Two lifts reach into the working chamber of a bench instrument from behind, through this wall. x from the middle, y from the housing's front, z from the bench, in mm.
- In front, the lifts' slides end at y 146. Behind, at y 152, a shutter travels with the lifts and always covers x −93 to 95, z 100 to 342, bar the lifts' slot.
- Lift blocks pass through at x −46 to 42, z 117.5 to 336.5.
- Chamber liner: ends at y 148, outside x ±168, roof top z 326; M4, x ±154, y 138. Its roof is cut out for the upper lift from y 143, x ±50. A plenum on that roof ends at y 129.
- Air duct overhead: underside z 345.
- Base plate, top z 44.5: M4, x ±155, y 159.
- The heaters' cables pass a grommet for a 25 mm hole at x −148, z 72.
- Ultraviolet light must stay in the chamber; the wall is wiped with 70% ethanol.
- 300 a year.

Only 6 mm lie between the slides and the shutter. A flat 1 mm sheet at y 148 leaves 2 mm to the slides and 3 mm to the shutter. It is 304, which stands ethanol and ultraviolet without a coating, and it is laser-cut and folded, so 300 a year need no tooling.

The opening is 100 mm wide over its whole height, which clears the lifts by at least 4 mm, and the shutter overlaps it by at least 43 mm at either side wherever the carriage stands. With an opening of 182 mm, the overlap would fall to 2 mm. That does not keep the ultraviolet in: over the 3 mm to the shutter, light at 45° moves 3 mm sideways, and at the end of the travel it would pass the shutter's left edge. The opening starts at z 114, 3.5 mm below the lowest lift block.

The upper lift rises above the chamber's roof, so the wall has to go on past it. Between two tabs, which fold forward over the roof, the sheet runs straight up to z 344, 1 mm under the air duct. There the opening ends at z 338, 1.5 mm above the lift block's highest position.

The roof's cut-out stays open in front of the wall, 5 mm deep and 100 mm wide, and lets ultraviolet up out of the chamber. The wall does not stop it. The liner's designer is asked for a cap of 1 mm 304 sheet with closed ends, spot-welded onto the roof round the cut-out before the liner is fitted. Inside, the cap reaches from y 143 back to the wall, over x ±50 and up to z 339, 2.5 mm above the lift block's highest position; in front, 13 mm of roof are left for its foot before the plenum. The wall stands flat behind the cap and 4 mm higher, so that the cap's edges close against it.

The foot folds backward, so its screws lie outside the chamber. The sheet is as wide as the liner outside and covers its rear edges.

The tabs' bends have an inner radius of 1 mm. If the tabs lay on the roof, its square edge would meet the bends 1 mm before y 148 and the liner would not seat. So the tabs stand 1 mm above the roof, with a 1 mm washer between tab and roof at each screw; the M4 × 6 screws still reach 3 mm below the roof's underside. The cuts beside the tabs start at z 325.5, where the roof's edge covers them. From z 323, 2 mm below the roof's underside, they would leave two holes of 2 × 2 mm for the ultraviolet.

The part in build123d (millimetres):

```python
"""Rear wall."""

from build123d import *

REAR = 381
WALL = 4
RECESS_Y = (12, 21)
NOSE = (-29, 307)
FASCIA_TILT = 8
SCREEN_X = 74
SCREEN_UP = 57.5
BASE_Z = 38.5
BASE_T = 6
FLOOR = BASE_Z + BASE_T
PANEL_T = 1.5
PANEL_X = 168
PANEL_Y = REAR - 2
HINGE_X = 123
HINGE_Y = 13
HINGE_Z = 41.5
DOOR_T = 6
DOOR_FACE = -3.5
DROOP = 2
DOOR_BACK = DOOR_FACE - DOOR_T
LEAF_T = 2.5
LINER = 167
ROOF = 325
BACK = 148
DECK = 102
NEST_X = (-70, 70)
NEST_Y = 84
LOCATOR_H = 16.5
PITCH = 9
HEATED = [x + (column - 6.5) * PITCH for x in NEST_X for column in (1, 6, 7, 12)]
STRIP_Z = 83
POSTS = [(x, y) for x in (-140.5, 0, 140.5) for y in (34.5, 125)]
UV_AT = (0, 44, ROOF)
LED_AT = (-45, 61, ROOF)
FILTER_AT = (50, 99)
FILTER_L = 200
FILTER_H = 20
PLENUM_H = 22
DUCT_T = 3
FAN_X = 45
LAMP_HOLE = (-150, 58, ROOF)
LOOM_HOLE = (-148, BACK, 72)
LOOM_D = 25
CARRIAGE_X = -22.5
FRAME_T = 6.5
COMB_TOP = 214
ROD_BOTTOM = 268.5
YOKE_Y = 131
YOKE_T = 8
SLIDE_T = 7
SLIDE_Y = YOKE_Y + YOKE_T
SCREW_X = 6
SCREW_Y = (175, 225)
RAIL_Y = 200
TRAVERSE_Z = 92
PLATE_T, COLUMN_X, COLUMN_Y, HEAD_Z, BRACKET_X = 8, (32, 42), (152, 256), 354, 95
LIFT_X, LIFT_Y, LIFT_H, LIFT_Z = (-15.5, 16), (SLIDE_Y + SLIDE_T, 240), 35, (174, 292.5)
PLATE_X = (-30, 45)
SLOT_Z = (114, 338)
SHIM_T = 1
BLOCK_X, GUIDE_Y, PORTAL_X, PORTAL_Y, STEEL_T = 15, 280, 174, (260, 298), 3

class Rail:
    def __init__(self, *sizes):
        self.w, self.h, self.pitch, self.block_w, self.block_l, self.block_h, self.across, self.along, self.tapped = sizes


MGN12, MGN15 = Rail(12, 8, 25, 27, 34.7, 13, 20, 15, 3.5), Rail(15, 10, 40, 32, 58.8, 16, 25, 25, 4)
CARRIAGE_Z, PORTAL_Z = FLOOR + MGN15.block_h, HEAD_Z - SHIM_T - MGN12.block_h
BOARD_T = 1.6
STANDOFF = 10
BOARD_HOLES = [(x, y) for x in (-95, 0, 95) for y in (-50, 50)]
SUPPLY_AT = (-40, 128)
EARTH_AT = (115, 170)
BOND_AT = (145, 330, FLOOR)
UP, DOWN, FORE, AFT, LEFT, RIGHT = Rot(), Rot(180, 0, 0), Rot(90, 0, 0), Rot(-90, 0, 0), Rot(0, -90, 0), Rot(0, 90, 0)
HANG = (Align.CENTER, Align.CENTER, Align.MAX)
STAND = (Align.CENTER, Align.CENTER, Align.MIN)
CUT = Mode.SUBTRACT


def grid(xs, ys, zs, way=UP):
    return [Pos(x, y, z) * way for x in xs for y in ys for z in zs]


def on(places, spots):
    return [place * spot for place in places for spot in spots]


def square(a, b, z, way=UP):
    return grid((-a / 2, a / 2), (-b / 2, b / 2), [z], way)


CARRIAGE = Pos(CARRIAGE_X, 0, 0)
DOOR = Pos(0, HINGE_Y, HINGE_Z) * Rot(DROOP, 0, 0)
FACE = Pos(0, *NOSE) * Rot(90 - FASCIA_TILT, 0, 0)
SCREEN = FACE * Pos(SCREEN_X, SCREEN_UP)
BOARD = Pos(-30, PANEL_Y + PANEL_T - STANDOFF, 270) * FORE
LIFTS = [CARRIAGE * Pos(0, 0, z) for z in LIFT_Z]
YOKES = [CARRIAGE * Pos(0, 0, COMB_TOP) * Rot(0, 180, 0), CARRIAGE * Pos(0, 0, ROD_BOTTOM)]
HINGES = [Pos(x, HINGE_Y, HINGE_Z) for x in (-HINGE_X, HINGE_X)]
STRIPS = [Pos(x, NEST_Y, STRIP_Z) for x in HEATED]
FILTER, DUCT = Pos(*FILTER_AT, ROOF), Pos(*FILTER_AT, ROOF + 1)
FAN = DUCT * Pos(FAN_X, 0, PLENUM_H)
MOTORS = [*(CARRIAGE * Pos(SCREW_X, y, HEAD_Z + PLATE_T) * DOWN for y in SCREW_Y), Pos(BRACKET_X + STEEL_T, RAIL_Y, TRAVERSE_Z) * LEFT]
NUT_SEATS = [Pos(SCREW_X, y, 0) * Rot(0, 0, turn) * DOWN for y, turn in zip(SCREW_Y, (45, -45))]
NUTS = [*(lift * seat for lift, seat in zip(LIFTS, NUT_SEATS)), CARRIAGE * Pos(COLUMN_X[1], RAIL_Y, TRAVERSE_Z) * RIGHT]
BLOCKS = [*(lift * Pos(COLUMN_X[0], RAIL_Y, LIFT_H / 2) * LEFT for lift in LIFTS), CARRIAGE * Pos(BLOCK_X, GUIDE_Y, PORTAL_Z)]
LONG_BLOCK = CARRIAGE * Pos(BLOCK_X, RAIL_Y, FLOOR)
RAILS = [CARRIAGE * Pos(COLUMN_X[0], RAIL_Y, 226.5) * LEFT, Pos(15, GUIDE_Y, PORTAL_Z), Pos(10, RAIL_Y, FLOOR)]
RAIL_HOLES = range(-100, 101, MGN15.pitch), (-50, 0, 50), (-60, 20, 60)
LIFT_FLAG = Pos(26, LIFT_Y[1], LIFT_H / 2) * AFT * Rot(0, 0, 180)
FLAGS = [*(lift * LIFT_FLAG for lift in LIFTS), CARRIAGE * Pos(sum(COLUMN_X) / 2, COLUMN_Y[1], FLOOR + 6) * AFT * Rot(0, 0, -90)]
SENSORS = [*(lift * Pos(COLUMN_X[0], LIFT_Y[1] + 0.5, LIFT_H / 2 + 5) * LEFT for lift in LIFTS), CARRIAGE * Pos(COLUMN_X[0] - 6.5, COLUMN_Y[1] + 0.5, FLOOR)]
SUPPLY = Pos(SUPPLY_AT[0], PANEL_Y, SUPPLY_AT[1]) * FORE
EARTH = Pos(EARTH_AT[0], PANEL_Y + PANEL_T, EARTH_AT[1]) * FORE
LUGS = [*on([EARTH], grid([0], [0], (2, 6, 6.8))), Pos(BOND_AT) * Pos(0, 0, 0.5)]  # the mains earth lies first, under a nut of its own
GROMMETS = [Pos(LAMP_HOLE), Pos(LOOM_HOLE) * AFT]
CLIPS = [CARRIAGE * Pos(-20, 270, HEAD_Z + PLATE_T), Pos(-125, GUIDE_Y, PORTAL_Z)]

class Screws:
    def __init__(self, *values):
        self.kind, self.d, self.length, self.spots = values


CAP, BUTTON, SUNK, PAN, SHOULDER, THUMB = "ISO4762", "ISO7380", "ISO10642", "TAPPING", "shoulder screw", "knurled thumb screw"
SCREWS = {
    "Hood screw": Screws(BUTTON, 4, 12, grid((-197, 197), (70, 245), [BASE_Z], DOWN)),
    "Fascia screw": Screws(PAN, 3.5, 16, grid((-164, 164), [RECESS_Y[1] + WALL], [365], AFT) + grid([-50], [RECESS_Y[1] + WALL], (355, 405), AFT)),
    "Screen screw": Screws(PAN, 2.9, 9.5, on([SCREEN], square(176, 80, -14.5, DOWN))),
    "Hinge screw": Screws(BUTTON, 3, 8, on(HINGES, grid((-18, 0, 18), [11], [FLOOR + LEAF_T - HINGE_Z]))),
    "Leaf screw": Screws(BUTTON, 3, 6, on([DOOR * Pos(x, 0) for x in (-HINGE_X, HINGE_X)], grid((-18, 0, 18), [-11], [DOOR_BACK - LEAF_T], DOWN))),
    "Handle screw": Screws(SUNK, 3, 8, on([DOOR], grid((-150, 0, 150), [-216.5], [DOOR_BACK - 3.5], DOWN))),
    "Post screw": Screws(CAP, 3, 14, [Pos(x, y, BASE_Z) * DOWN for x, y in POSTS]),
    "Locator screw": Screws(CAP, 3, 45, [Pos(x, y, DECK + LOCATOR_H - 4.5) for x, y in POSTS]),  # tightened with a gauge plate in each nest and the rods lowered into it
    "Strip screw": Screws(SHOULDER, 3, 5, on(STRIPS, grid([0], (-2 * PITCH, 2 * PITCH), [0], DOWN))),
    "Liner screw": Screws(BUTTON, 4, 6, grid((-179, 179), (50, 130), [FLOOR + 1])),
    "Wall screw": Screws(BUTTON, 4, 6, grid((-155, 155), [BACK + 11], [FLOOR + 1])),
    "Roof screw": Screws(BUTTON, 4, 6, grid((-154, 154), [BACK - 10], [ROOF + 3])),  # with a washer, 1 thick, between tab and roof
    "Fan screw": Screws(PAN, 3.5, 13, [FAN * Pos(47 * s, -18 * s, 3) for s in (-1, 1)]),
    "Duct screw": Screws(BUTTON, 4, 8, on([DUCT], square(FILTER_L + 16, 40, DUCT_T))),
    "Filter screw": Screws(THUMB, 4, 25, on([FILTER], grid((8 - FILTER_L / 2, FILTER_L / 2 - 8), [0], [-FILTER_H], DOWN))),  # undone by hand in the chamber
    "Lamp screw": Screws(BUTTON, 3, 6, on([Pos(UV_AT), Pos(LED_AT)], grid((-70, 70), [0], [1]))),
    "Frame screw": Screws(CAP, 3, 14, on(YOKES, grid((-72, -20, 20, 72), [YOKE_Y - 8], [FRAME_T / 2], FORE))),
    "Yoke screw": Screws(CAP, 4, 10, on(YOKES, [Pos(x, YOKE_Y + 4, z) * FORE for x, z in ((-9.5, 9.5), (0, 15), (9.5, 9.5))])),
    "Slide screw": Screws(CAP, 3, 14, on(LIFTS, grid((-9, 3), [SLIDE_Y], [8], FORE))),
    "Buffer screw": Screws(CAP, 3, 40, [LIFTS[1] * Pos(-3, LIFT_Y[0] + 5.5, LIFT_H - 3.5)]),
    "Lift screw": Screws(CAP, 3, 35, on(BLOCKS[:2], square(MGN15.along, MGN15.across, COLUMN_X[0] - LIFT_X[0]))),
    "Guide screw": Screws(CAP, 3, 8, on(BLOCKS[2:], square(MGN12.along, MGN12.across, MGN12.block_h + 5))),
    "Carriage screw": Screws(CAP, 3, 8, on([LONG_BLOCK], square(MGN15.along, MGN15.across, MGN15.block_h + 5))),
    "Column screw": Screws(CAP, 5, 20, on([CARRIAGE], grid([sum(COLUMN_X) / 2], (165, 235), [CARRIAGE_Z], DOWN))),
    "Head screw": Screws(CAP, 5, 20, on([CARRIAGE], grid([sum(COLUMN_X) / 2], (175, 235), [HEAD_Z + PLATE_T]))),
    "Lift rail screw": Screws(CAP, 3, 14, on(RAILS[:1], grid(RAIL_HOLES[0], [0], [MGN15.h - 4.5]))),
    "Guide rail screw": Screws(CAP, 3, 8, on(RAILS[1:2], grid(RAIL_HOLES[1], [0], [MGN12.h - 4.5]))),
    "Base rail screw": Screws(CAP, 3, 10, on(RAILS[2:], grid(RAIL_HOLES[2], [0], [MGN15.h - 4.5]))),
    "Motor screw": Screws(CAP, 3, 8, on(MOTORS[:2], square(31, 31, 4.5))),  # NEMA 17
    "Traverse screw": Screws(CAP, 3, 6, on(MOTORS[2:], square(31, 31, STEEL_T))),  # NEMA 17
    "Nut screw": Screws(CAP, 3, 10, on(NUTS, grid([0], (-9.5, 9.5), [3.5]))),  # the nuts float 0.5, and are tightened when run up to their motors
    "Flag screw": Screws(BUTTON, 3, 6, on(FLAGS, grid((25, 35), [0], [1]))),
    "Sensor screw": Screws(CAP, 3, 8, on(SENSORS, grid([0], (-9.5, 9.5), [3]))),
    "Shutter screw": Screws(BUTTON, 3, 6, on([CARRIAGE], grid((-1, 35), [COLUMN_Y[0]], (CARRIAGE_Z + PLATE_T / 2, HEAD_Z + PLATE_T / 2), FORE))),
    "Cover screw": Screws(BUTTON, 3, 6, on([CARRIAGE], grid([PLATE_X[0] - 1], [170], (CARRIAGE_Z + PLATE_T / 2, HEAD_Z + PLATE_T / 2), LEFT)
                                           + grid([sum(COLUMN_X) / 2], [COLUMN_Y[1] + 1], (130, 270), AFT))),
    "Clip screw": Screws(BUTTON, 3, 6, on(CLIPS, [Pos(10, 0, 1.5)])),
    "Portal screw": Screws(CAP, 5, 8, grid((-PORTAL_X - 16, PORTAL_X + 16), (PORTAL_Y[0] + 8, PORTAL_Y[1] - 8), [FLOOR + STEEL_T])),
    "Bracket screw": Screws(CAP, 5, 8, grid([BRACKET_X + 22], (RAIL_Y - 27, RAIL_Y + 27), [FLOOR + STEEL_T])),  # beside the motor
    "Panel screw": Screws(BUTTON, 4, 8, grid((7 - PANEL_X, PANEL_X - 7), [PANEL_Y + PANEL_T], (75, 235, 400), AFT)),
    "Supply screw": Screws(BUTTON, 4, 6, on([SUPPLY], square(150, 50, -PANEL_T, DOWN))),
    "Earth screw": Screws(CAP, 4, 6, [LUGS[3] * Pos(0, 0, 0.8)]),
    "Board screw": Screws(BUTTON, 3, 6, [BOARD * Pos(x, y, BOARD_T) for x, y in BOARD_HOLES]),
}
CLEARANCE = {2.9: 3.4, 3: 3.4, 3.5: 4, 4: 4.5, 4.2: 4.5, 5: 5.5}


def block(xs, ys, zs, mode=Mode.ADD):
    with Locations((min(xs), min(ys), min(zs))):
        Box(max(xs) - min(xs), max(ys) - min(ys), max(zs) - min(zs), align=Align.MIN, mode=mode)


def bore(spots, d, depth, place=UP, align=HANG):
    with Locations(*on([place.inverse()], spots)):
        Cylinder(d / 2, depth, align=align, mode=CUT)


def clear(*names, place=UP, sunk=0):
    for s in map(SCREWS.get, names):
        bore(s.spots, CLEARANCE[s.d], s.length, place)
        if sunk:
            bore(s.spots, 1.5 * s.d + 2, sunk, place, STAND)


def outline(*points):
    """A polygon whose corners (x, y, radius) are rounded."""
    with BuildSketch() as sketch:
        Polygon(*[p[:2] for p in points], align=None)
        for x, y, radius in (p for p in points if len(p) > 2):
            fillet(sketch.vertices().sort_by_distance((x, y, 0))[0], radius)
    return sketch.face()


def prism(face, axis, span, mode=Mode.ADD):
    """Extrudes an outline in y, z along X; in x, z along Y; in x, y along Z."""
    plane, way = {"X": (Plane.YZ, Vector(1, 0, 0)), "Y": (Plane.XZ, Vector(0, 1, 0)), "Z": (Plane.XY, Vector(0, 0, 1))}[axis]
    extrude(Pos(way * span[0]) * (plane * face), span[1] - span[0], dir=way, mode=mode)


def rounded(us, vs, radius):
    return outline((us[0], vs[0], radius), (us[1], vs[0], radius), (us[1], vs[1], radius), (us[0], vs[1], radius))


def folded(t, *points):
    """The section of a sheet about its middle line, bent to an inner radius of one thickness."""
    with BuildSketch() as sketch:
        with BuildLine():
            FilletPolyline(*points, radius=1.5 * t)
        trace(line_width=t)
    return sketch.face()


with BuildPart() as p:
    prism(folded(1, (BACK + 18, FLOOR + 0.5), (BACK + 0.5, FLOOR + 0.5), (BACK + 0.5, ROOF + 2.5), (BACK - 18, ROOF + 2.5)), "X", (-LINER - 1, LINER + 1))
    block((-140, 140), (BACK - 18, BACK + 1), (ROOF + 0.5, ROOF + 3), CUT)  # leaves two tabs, 1 above the roof so that its edge clears their bends
    block((-138, 138), (BACK, BACK + 1), (ROOF + 0.5, SLOT_Z[1] + 6))  # the roof's edge covers the cuts' lower ends
    prism(rounded((-50, 50), SLOT_Z, 2), "Y", (BACK, BACK + 1), CUT)
    bore(GROMMETS[1:], LOOM_D, 1, align=STAND)
    clear("Wall screw", "Roof screw")

result = p.part
```
